A mast carries the cutting head of a gem faceting machine, and this piece stands it on the base. Datum: the mast's axis, at the level of the base's flat pad.

The mast ends in a tenon of 14.04 mm, 16 long, under a shoulder 15.8 mm across; it must never come loose or touch the pad. One hand knob with an M8 stud, 25 long, and a washer 24 across and 2 thick clamps the piece to a tapped pad 12 mm thick. With the knob slack, the mast must slide between 27 and 51 mm from the stud and swing right round it. The knob's grip is 36 mm across and starts 12 mm above the washer.

A hand on the stone tips the mast with up to 2 N m. Splashes of gritty water reach it. We build 200 a year.

I mill this from C360 brass, which cuts cleanly, takes a press fit and needs no coating against the water.

The plate is 25 mm wide and 12 thick, with a 9 mm slot whose centres lie 27 and 51 mm from the mast. That leaves 8 mm of metal on each side for the washer. At 12 mm thick, the stud reaches 25 - 2 - 12 = 11 mm into the pad without coming through.

A hand torque of 2.5 N m on the M8 gives 2.5 / (0.2 x 0.008) = 1,560 N. Over the 12.5 mm half width that resists about 19 N m, against the 2 asked.

Round the mast a 21 mm boss raises the bore to 17 mm, so the whole 16 mm tenon is gripped and ends 1 mm above the pad. Outer top edges are rounded by 1.5 mm for the hand.

The part in CadQuery (millimetres):

```python
"""Mast foot."""

import cadquery as cq

TENON_D = 14
SHOE_W, SHOE_T, SHOE_H, SHOE_L, SHOE_SLOT, SHOE_SLOT_W, SHOE_BOSS, SHOE_R = 25, 12, 17, 54, (27, 51), 9, 21, 1.5

foot = (
    cq.Workplane("XY")
    .center(SHOE_L / 2, 0)
    .slot2D(SHOE_L + SHOE_W, SHOE_W)
    .extrude(SHOE_T)
    .faces(">Z")
    .edges()
    .fillet(SHOE_R)
)

slot = (
    cq.Workplane("XY")
    .center(sum(SHOE_SLOT) / 2, 0)
    .slot2D(SHOE_SLOT[1] - SHOE_SLOT[0] + SHOE_SLOT_W, SHOE_SLOT_W)
    .extrude(SHOE_T)
)

boss = (
    cq.Workplane("XY", origin=(0, 0, SHOE_T))
    .circle(SHOE_BOSS / 2)
    .extrude(SHOE_H - SHOE_T)
    .faces(">Z")
    .edges()
    .fillet(SHOE_R)
)

bore = cq.Workplane("XY").circle(TENON_D / 2).extrude(SHOE_H)

result = foot.cut(slot).union(boss).cut(bore)
```
